Between the two rear side plates of a tracked robot something has to tie the rear wheels' stub axles together and keep them in line.

- The plates' inner faces are 540 mm apart; each plate is 3 mm thick, with a 22 mm hole on the axle line.
- Each stub axle is bolted to the outside of its plate. A spigot on it, 21.6 mm across, reaches 12 mm inward past the plate's inner face.
- When the robot drops off a kerb, each wheel pushes up with at most 1.1 kN, 82 mm outside the plate's inner face.
- Mud and damp reach it.
- Five are needed a year.

Both wheels landing together bend the tie evenly along its length, with 1.1 kN × 82 mm = 90 N m. A tube takes this with little mass, and its bore can take the spigots.

I choose 25 × 1.5 mm round tube of S235, sawn square to 540 mm and welded between the plates. Its section modulus is 614 mm³, so the bending stress is about 147 MPa, against a yield of 235.

The bore is 22 mm, the same as the holes in the plates, and leaves the spigots 0.4 mm of play. That lines up both axles through one straight piece, and needs no machining, only a file: welded tube has a seam inside that can stand higher than the play, so it is filed flush for 15 mm at each end. Five a year don't justify anything beyond a saw cut, deburring and that filing. Against mud and damp the tube is painted together with the plates, after welding.

CAD program (FreeCAD, mm):

```python
"""Axle tube."""

import FreeCAD as App
import Part
from FreeCAD import Vector

OUTER, PLATE = 273, 3
INNER = OUTER - PLATE
TUBE = 25
AXLE_TUBE_WALL = 1.5

outside = Part.makeCylinder(TUBE / 2, 2 * INNER, Vector(0, 0, 0))
inside = Part.makeCylinder(TUBE / 2 - AXLE_TUBE_WALL, 2 * INNER, Vector(0, 0, 0))

result = outside.cut(inside)
Part.show(result)
```
